Rear cap of a stepper motor: it centres the bearing and carries the encoder. All in mm from the axis and the stator's rear face; y up, seen from the front.
- Stator: 86 square, corners cut back to 28.5; bore 50, air gap 0.1; the rotor ends 2.8 inside.
- Bearing 35 x 11, from 4.7 to 15.7 back, 15 mm shaft to 16.7 back, 10 mm beyond; 50 N across, 120 rearward, 60 forward.
- Winding: octagon, flats 26.3 to 38.4, 14.6 deep; its 6.9 x 12.8 plug passes at (-32.8, 0).
- M4 tie screws at (38, -24.5) and each quarter turn, ending 12.5 deep.
- Encoder board: 26.5 back, M3 at (±21, 21), centred by an arc of 22 diameter.
- Encoder cover: 24 back, M3 at (38, 24.5) and each quarter turn; top notch 14 wide.
- Lead outlet: seat at y 42.2, M3 at x ±18.5, 15.5 back; a 19.8 x 7.8 saddle between must not slide.

80 °C, dry; 20,000 a year.

The 0.1 mm air gap rules this part: bearing and stator bore must share one centre. I turn the 35.02 mm seat and a 49.99 mm spigot, 2 mm long, in the same chucking. The 0.02 mm of play in the seat takes retaining compound, which holds the bearing against forward pull; its floor takes the rearward push.

At 20,000 a year the body is die-cast in A380. An eight-sided room, 39 mm from axis to flats, clears the winding, and the bearing's boss stands inside the winding's ring. The room's floor is 3.5 mm thick, with a window for the plug.

Behind it, two posts are milled to 2.5 mm and a 22 mm boss is turned, so the encoder board needs no setting. A 13.6 mm lug enters the cover's notch, so the cover fits one way only. The top is milled flat to 42.2 mm, with a pocket 1 mm deep that holds the saddle.

The part in build123d (millimetres):

```python
"""Rear cap."""

import math
from build123d import *

FRAME = 86  # NEMA 34
LEDGE, SHOULDER_R, RELIEF_R = 28.5, 4, 6  # the relieved corners that let the mounting bolts pass
REAR_CAP_L = 24
TIE_AT = (38, -24.5)
LOBE_AT = (38, 24.5)  # the other lobe of each corner, for the cover screws
STOCK = 0.5
LONG_DRAFT = 1
CORE_DRAFT = 2.5
CAP_WALL, CAP_ROOM, CAP_ROOM_R = 3.5, 39, 4  # CAP_ROOM: from the axis to the flats of the eight-sided room
BOSS_D, BOSS_ROOT_D, BOSS_MOUTH_D = 51, 52.2, 42
SPIGOT_D, SPIGOT_L, SPIGOT_RUNOUT, LEAD_IN = 49.99, 2, 0.5, 0.4
REAR_SEAT_D = 35.02
REAR_SEAT_DEPTH, SEAT_RELIEF_D, SEAT_RELIEF = 15.7, 27, 0.8
LIGHTENING_D = 4.8
TIE_THREAD_L, COVER_THREAD_L, OUTLET_THREAD_L = 15, 9, 8
REAR_HOLE_D, REAR_DISH_D = 17, 40
LIP_D, LIP_W, LIP_H, LIP_GAP = 76, 2, 1.5, 20
COVER_LUG, COVER_LUG_AT = (13.6, 5, 2.5), 39  # enters the encoder cover's notch, so that the cover fits one way only
OUTLET_SEAT = 42.2
SOCKET_WINDOW, SOCKET_WINDOW_AT = (9, 15.4, 1.5), 32.4  # the motor lead's socket looks through the floor
SADDLE_POCKET = (20, 8, 1)
POST_AT, POST_D, POST_H = (21, 21), 7, 2.5  # the two posts of the encoder board
REGISTER_D, REGISTER_H, REGISTER_L = 22, 3.7, 2.2  # the board is pushed against this boss, which centres its reader
FLAT_W, FLAT_DEPTH, FLAT_RAMP = 32, 0.4, 1
BEARING_W = 11
OUTLET_LUG = (18.5, 15.5)


def turned(point, angle):
    c, s = math.cos(math.radians(angle)), math.sin(math.radians(angle))
    return (point[0] * c - point[1] * s, point[0] * s + point[1] * c, *point[2:])


def around(points, count):
    """The points, repeated evenly about the axis."""
    return [turned(p, 360 / count * k) for k in range(count) for p in points]


def outline(corners, plane=Plane.XY):
    """A sketch from corners (x, y) or (x, y, radius)."""
    with BuildSketch(plane) as sketch:
        Polygon(*[c[:2] for c in corners], align=None)
        for radius in sorted({c[2] for c in corners if len(c) > 2 and c[2]}):
            spots = [Vector(*c[:2]) for c in corners if len(c) > 2 and c[2] == radius]
            fillet([v for v in sketch.vertices() if any((Vector(v) - s).length < 1e-5 for s in spots)], radius)
    return sketch.sketch


def prism(sketch, start, end, angle=0):
    """The sketch extruded from one height to another; it narrows on its way by the draft angle."""
    way = math.copysign(1, end - start)
    with BuildPart() as solid:
        extrude(Pos(0, 0, start) * sketch, amount=abs(end - start), dir=(0, 0, way))
        if angle:
            draft([f for f in solid.faces() if abs(f.normal_at().Z) < 0.5], Plane((0, 0, start), z_dir=(0, 0, way)), angle)
    return solid.part


def spun(profile):
    """A solid of revolution about Z from corners (radius, z)."""
    with BuildPart() as solid:
        revolve(outline(profile, Plane.XZ), Axis.Z)
    return solid.part


def block(x0, x1, y0, y1, z0, z1, mode=Mode.ADD):
    with Locations(((x0 + x1) / 2, (y0 + y1) / 2, (z0 + z1) / 2)):
        Box(abs(x1 - x0), abs(y1 - y0), abs(z1 - z0), mode=mode)


def rods(spots, d, z0, z1, mode=Mode.ADD):
    with Locations(*[(x, y, (z0 + z1) / 2) for x, y in spots]):
        Cylinder(d / 2, abs(z1 - z0), mode=mode)


def holes(spots, d, z0, z1):
    rods(spots, d, z0, z1, Mode.SUBTRACT)


def cored(spots, d, mouth, floor):
    """Holes left by the die's pins."""
    with Locations(*spots):
        add(spun([(0, mouth), (d / 2, mouth), (d / 2 - abs(floor - mouth) * math.tan(math.radians(CORE_DRAFT)), floor), (0, floor)]), mode=Mode.SUBTRACT)


def ring(d, bore, length):
    with BuildPart() as part:
        with BuildSketch():
            Circle(d / 2)
            Circle(bore / 2, mode=Mode.SUBTRACT)
        extrude(amount=length)
    return part.part


def octagon(flats, radius=0, diagonals=None):
    half = (diagonals or flats) * math.sqrt(2) - flats
    return around([(flats, -half, radius), (flats, half, radius)], 4)


def frame_corners(inset=0, flats=False):
    """The motor's section: a square with relieved corners, on the stator with a shallow flat on each side."""
    side, ledge, w = FRAME / 2 - inset, LEDGE - inset, FLAT_W / 2
    flat = [(side, -w - FLAT_RAMP), (side - FLAT_DEPTH, -w), (side - FLAT_DEPTH, w), (side, w + FLAT_RAMP)] if flats else []
    return around([(side, -ledge, SHOULDER_R - inset), *flat, (side, ledge, SHOULDER_R - inset), (ledge, ledge, RELIEF_R + inset)], 4)


TIES, LOBES = around([TIE_AT], 4), around([LOBE_AT], 4)
POSTS = [(-POST_AT[0], POST_AT[1]), POST_AT]


def bearing_boss(face, root, way):
    """The cast boss round a bearing, from the room's floor (root) to past the stator's face; way points into the stator."""
    return spun([(0, root), (BOSS_ROOT_D / 2, root), (BOSS_D / 2, face + way * (SPIGOT_L + STOCK)), (0, face + way * (SPIGOT_L + STOCK))])


def bearing_core(d, face, seat, mouth, way):
    tip = face + way * (SPIGOT_L + STOCK)
    return spun([(0, tip), (BOSS_MOUTH_D / 2, tip), (BOSS_MOUTH_D / 2 - 0.4, mouth), (d / 2 - 0.35, mouth), (d / 2 - 0.85, seat + way * STOCK),
                 (SEAT_RELIEF_D / 2 + 0.1, seat + way * STOCK), (SEAT_RELIEF_D / 2, seat - way * SEAT_RELIEF), (0, seat - way * SEAT_RELIEF)])


def cap_cuts(d, face, seat, mouth, way):
    """What the lathe takes from a cap in one chucking: the stator's face, the spigot and the bearing seat."""
    tip, r, s = face + way * SPIGOT_L, SPIGOT_D / 2, d / 2
    return spun([(0, seat), (s, seat), (s, mouth - way * LEAD_IN), (s + LEAD_IN, mouth), (s + LEAD_IN, tip), (r - LEAD_IN, tip), (r, tip - way * LEAD_IN),
                 (r, face - way * SPIGOT_RUNOUT), (BOSS_ROOT_D / 2 + 1, face - way * SPIGOT_RUNOUT), (BOSS_ROOT_D / 2 + 1, face), (FRAME, face), (FRAME, tip + way * 2), (0, tip + way * 2)])


REAR_MOUTH = BEARING_W + 1 - REAR_SEAT_DEPTH


def socket_window():
    with BuildSketch() as window:
        with Locations((-SOCKET_WINDOW_AT, 0)):
            RectangleRounded(*SOCKET_WINDOW)
    return prism(window.sketch, CAP_WALL - REAR_CAP_L + 1, -REAR_CAP_L, CORE_DRAFT)


def rear_cap_casting():
    """The casting, with stock to machine. z = 0 is the finished face on the stator; back is -z."""
    floor, back = CAP_WALL - REAR_CAP_L, -REAR_CAP_L
    with BuildPart() as cap:
        add(prism(outline(frame_corners()), STOCK, back, LONG_DRAFT))
        add(prism(outline(octagon(CAP_ROOM, CAP_ROOM_R)), STOCK, floor, CORE_DRAFT - 0.5), mode=Mode.SUBTRACT)
        add(bearing_boss(0, floor, 1))
        fillet([e for e in cap.edges() if abs(e.bounding_box().min.Z - floor) < 1e-4 and abs(e.bounding_box().max.Z - floor) < 1e-4], 1.2)
        add(bearing_core(REAR_SEAT_D, 0, -REAR_SEAT_DEPTH, REAR_MOUTH, 1), mode=Mode.SUBTRACT)
        add(spun([(0, back), (REAR_DISH_D / 2 + 2, back), (REAR_DISH_D / 2, floor), (0, floor)]), mode=Mode.SUBTRACT)
        add(spun([(0, floor), (REGISTER_D / 2 + STOCK + 0.2, floor), (REGISTER_D / 2 + STOCK, back - REGISTER_H), (0, back - REGISTER_H)]))
        cored([(0, 0)], REAR_HOLE_D, -REAR_SEAT_DEPTH - SEAT_RELIEF, back - REGISTER_H)
        add(spun([(LIP_D / 2 - LIP_W - 0.2, back), (LIP_D / 2, back), (LIP_D / 2 - 0.2, back - LIP_H), (LIP_D / 2 - LIP_W, back - LIP_H)]))
        block(-LIP_D / 4, -FRAME, -LIP_GAP / 2, LIP_GAP / 2, back, back - LIP_H, Mode.SUBTRACT)
        add(socket_window(), mode=Mode.SUBTRACT)
        with BuildSketch(mode=Mode.PRIVATE) as lug:
            with Locations((0, COVER_LUG_AT)):
                RectangleRounded(*COVER_LUG[:2], 1)
        add(prism(lug.sketch, back, back - COVER_LUG[2], CORE_DRAFT))
        with Locations(*POSTS):
            add(spun([(0, back), (POST_D / 2 + 0.2, back), (POST_D / 2, back - POST_H - STOCK), (0, back - POST_H - STOCK)]))
        cored(TIES, LIGHTENING_D, back, -TIE_THREAD_L)
        cored(LOBES, LIGHTENING_D, STOCK, back + COVER_THREAD_L)
    return cap.part


OUTLET_SCREWS = [(side * OUTLET_LUG[0], OUTLET_LUG[1]) for side in (-1, 1)]

with BuildPart() as cap:
    add(rear_cap_casting())
    add(cap_cuts(REAR_SEAT_D, 0, -REAR_SEAT_DEPTH, REAR_MOUTH, 1), mode=Mode.SUBTRACT)
    holes(POSTS, POST_D + 1, -REAR_CAP_L - POST_H, -REAR_CAP_L - POST_H - STOCK)
    with Locations((0, 0, -REAR_CAP_L - REGISTER_H)):
        add(ring(REAR_DISH_D, REGISTER_D, REGISTER_L), mode=Mode.SUBTRACT)
    block(-FRAME / 2, FRAME / 2, OUTLET_SEAT, FRAME, -REAR_CAP_L, 0, Mode.SUBTRACT)
    holes(TIES, 4, 0, -TIE_THREAD_L)
    holes(LOBES, 3, -REAR_CAP_L, COVER_THREAD_L - REAR_CAP_L)
    holes(POSTS, 3, -REAR_CAP_L - POST_H, CAP_WALL - REAR_CAP_L)
    with Locations(Pos(0, OUTLET_SEAT, 0) * Rot(-90, 0, 0)):
        holes(OUTLET_SCREWS, 3, 0, -OUTLET_THREAD_L)
    with BuildSketch(Plane.XZ.offset(-OUTLET_SEAT)):
        with Locations((0, -OUTLET_LUG[1])):
            SlotOverall(*SADDLE_POCKET[:2])
    extrude(amount=SADDLE_POCKET[2], mode=Mode.SUBTRACT)

result = cap.part
```
